A toy's driven wheel has to slip on its axle when a child holds or shoves it, at about 40 mN m, while the motor's 25 mN m must still get through. Measured outboard from the wheel's middle plane, the steel axle has a 6 mm drum from −3.15 to −0.75 mm that carries a dry 6 × 1.5 mm O-ring at −2.2 mm, then a 2.5 mm spigot up to 3.35 mm; a fixed thrust face stands at 3.55 mm. A soft tyre, 6.2 mm wide and 16.0 mm inside, is stretched over the hub; the wheel carries up to 22 N at 135 rpm, and 200,000 hubs a year are needed.

The hub has two separate jobs: to run freely on the spigot, and to be driven by rubber alone. Acetal suits the first, since it slides well on steel, and it moulds accurately enough for the second.

The bore is 2.6 mm and 3.95 mm long. Its lead-in and the chamfer on the spigot's end take 0.3 mm each, so 3.35 mm bear on the 2.5 mm spigot: 22 / (2.5 × 3.35) = 2.6 MPa on average, and more at the inboard end, which lies nearest the tyre's middle.

On the inboard side a cup of 8.5 mm surrounds the O-ring. The gap to the drum is 1.25 mm, so the 1.5 mm cord is squeezed by 17%. The slip torque that this gives has to be tested. A lead-in of 0.4 mm lets the ring enter.

The rim is 16.4 mm across, to stretch the tyre, with a 0.3 mm ridge in the middle that bites into it. A 1.2 mm web and four thin ribs on each face carry the rim. A small nose meets the thrust face with 0.2 mm of play.

The part in OpenSCAD (millimetres):

```openscad
// Drive hub. It runs free on the axle's spigot; only the clutch ring, squeezed in its cup, drives it.

$fn = 96;

DRAFT = tan(0.7);  // on walls along the draw
PLAY = 0.1;  // round spigots and trapped pieces
LEAD_IN = 0.3;
WHEEL_R = 10;
WHEEL_W = 6.2;
WHEEL_OUT = 4.9;
TYRE_T = 1.8;
WHEEL_WEB = 1.2;
HUB_RIDGE = 0.3;  // bites into the tyre
CLUTCH_BORE = 8.5;
SPIGOT_D = 2.5;
AXLE_END = [-12, 8.25];

w = WHEEL_W / 2;
web = WHEEL_WEB / 2;
hole = SPIGOT_D + PLAY;
eps = 0.01;

// A hole up from z = 0, with a lead-in.
module bore(depth, d, lead = LEAD_IN) {
    r = d / 2;
    rotate_extrude()
        polygon([[0, -0.5], [r + lead, -0.5], [r + lead, 0], [r, lead], [r, depth], [0, depth]]);
}

// A hub, a web in the middle, a rim, and four ribs on each face.
module wheel_body(r, ridge) {
    hub = 2.3;
    felloe = r - 1.3;
    rotate_extrude()
        polygon([
            [0, -w], [hub, -w], [hub + 0.05, -web],
            [felloe - 0.05, -web], [felloe, -w],
            [r - 0.3, -w], [r - 0.04, 0.4 - w],
            [r, -0.9], [r + ridge, -0.6], [r + ridge, 0.6], [r, 0.9],
            [r - 0.04, w - 0.4], [r - 0.3, w],
            [felloe, w], [felloe - 0.05, web],
            [hub + 0.05, web], [hub, w], [0, w]
        ]);
    for (a = [0, 90])
        rotate([0, 0, a])
            cube([2 * felloe + 0.6, 1, WHEEL_W - 0.8], center = true);
}

difference() {
    union() {
        wheel_body(WHEEL_R - TYRE_T, HUB_RIDGE);
        // clutch cup
        translate([0, 0, -w])
            cylinder(h = w, r1 = CLUTCH_BORE / 2 + 1.1, r2 = CLUTCH_BORE / 2 + 1.1 + DRAFT * w);
        // end boss
        translate([0, 0, w - eps])
            cylinder(h = AXLE_END[1] - WHEEL_OUT - w + eps, d = 4.4);
    }
    translate([0, 0, -w])
        bore(w - web, CLUTCH_BORE, 0.4);
    translate([0, 0, -web])
        bore(9, hole);
}
```
